Keep an incubator's inner glass door shut against its soft seal, with one catch in the roof of the door's recess and one in its floor.

Measure depth from the cabinet's front face, and height from the recess wall that the catch is screwed to. The glass carries a steel edge clip that passes 6 mm above that wall. When shut, the clip's front face is at a depth of 36.5 mm, and its corner has a 1 mm radius. Two 3.5 mm tapping screws hold the catch, 12 mm apart at a depth of 7 mm. The recess is 50 mm deep.

The seal pushes the door open with about 3.5 N at its free edge, where the catches also act. Together they must hold more than that, yet let go at under 15 N. Expect several openings a day for years, at up to 80 °C, and wiping with ethanol. 6,000 pieces a year.

A bent leaf does this with no moving joint. The clip rides over a hump, then sits behind it on a tail that slopes down at 22 degrees. Because the tail slopes, the leaf goes on pressing the glass home in spite of small errors in position.

The leaf is 12 mm wide and 0.4 thick, with 21.7 mm from root to crest. That gives 3 x 193,000 x 0.064 / 21.7³ = 3.6 N/mm. It sits bent by 4 degrees, or 1.5 mm, so each leaf presses with about 5 N where the clip touches it, a little beyond the crest. At friction 0.2 the two hold 2 x 5 x tan(22° + 11°) = 6.5 N, which beats the seal by 3.

The model shows the leaf free: it rises from its root at 21.7 degrees, and its tail slopes down at 18. The shut glass presses the leaf down by the 4 degrees, to 17.7, which steepens the tail too. Made with only 17.7 degrees at the root, the leaf would just touch the clip and press with 0 N instead of 5, and the seal would push the glass forward.

With the glass shut, the crest stands 0.9 mm into the clip's path. Passing it takes the leaf to about 8.7 N and 590 MPa at the root. Hard-rolled 301 bears that with room to spare; soft 304 would stay bent.

The foot widens to 22 mm for the two screws. Bends have an inside radius of four thicknesses, so that the hard strip doesn't crack.

The model, in OpenSCAD:

```openscad
// Glass catch. A leaf whose hump the striker, the glass's edge clip, rides over; its sloping
// tail presses on the striker's front corner and holds the glass on its seal.
// Drawn free, as it is made; the shut glass presses the leaf down by CATCH_FREE degrees.

$fn = 96;

FRONT = 40;
CLEAR = 4;
RECESS_H = 428;
PANE_H = 414;
PANE_Y = 77;
STRIKER_T = 0.5;
CATCH_T = 0.4;
CATCH_HOLES = [[-6, 7], [6, 7]];
CATCH_W = 12;
CATCH_ROOT = 13;
CATCH_TAIL = 22;
CATCH_FREE = 4;  // the leaf's preload, in degrees at its root
BEND_STEPS = 16;

function heading(a, b) = atan2(b.y - a.y, b.x - a.x);
function normal(angle) = [-sin(angle), cos(angle)];
function reversed(list) = [for (i = [len(list) - 1:-1:0]) list[i]];

// The line at a distance to the left of points, its corners rounded about the bends' centres.
function side(points, radius, distance) =
    let (last = len(points) - 1)
    [
        points[0] + distance * normal(heading(points[0], points[1])),
        for (i = [1:last - 1])
            let (
                a = heading(points[i - 1], points[i]),
                b = heading(points[i], points[i + 1]),
                r = sign(b - a) * radius,
                centre = points[i] + r / cos((b - a) / 2) * normal((a + b) / 2)
            )
            for (k = [0:BEND_STEPS])
                centre - (r - distance) * normal(a + (b - a) * k / BEND_STEPS),
        points[last] + distance * normal(heading(points[last - 1], points[last]))
    ];

module holes(places, d, reach = 8) {
    for (p = places)
        translate(p) cylinder(d = d, h = 2 * reach, center = true);
}

// A box between two values of each of x, y and z.
module slab(x, y, z) {
    translate([min(x), min(y), min(z)])
        cube([abs(x[1] - x[0]), abs(y[1] - y[0]), abs(z[1] - z[0])]);
}

// The cut through a sheet whose middle runs through points.
module section(points, t, radius) {
    polygon(concat(side(points, radius, -t / 2), reversed(side(points, radius, t / 2))));
}

// A strip of width w along x, bent at an inside radius of so many thicknesses.
module folded(points, w, t, inside = 1) {
    rotate([90, 0, 90])
        linear_extrude(height = w, center = true)
            section(points, t, (inside + 0.5) * t);
}

z = CATCH_T / 2;
slope = [cos(CATCH_TAIL), -sin(CATCH_TAIL)];
seat = [PANE_Y + STRIKER_T - FRONT, (RECESS_H - PANE_H) / 2]
    - (2 * STRIKER_T + z) * normal(-CATCH_TAIL);
root = [CATCH_ROOT + 1, z];

// Where a point of the leaf, set out as the shut glass holds it, stands when the leaf is free.
function freed(p) =
    let (v = p - root)
    root + v.x * [cos(CATCH_FREE), sin(CATCH_FREE)] + v.y * normal(CATCH_FREE);

difference() {
    union() {
        folded([[2.5, z], root, freed(seat - slope * 2.5), freed(seat + slope * 3.5)],
               CATCH_W, CATCH_T, 4);
        slab([-11, 11], [2.5, 12], [0, CATCH_T]);
    }
    holes(CATCH_HOLES, CLEAR);
}
```
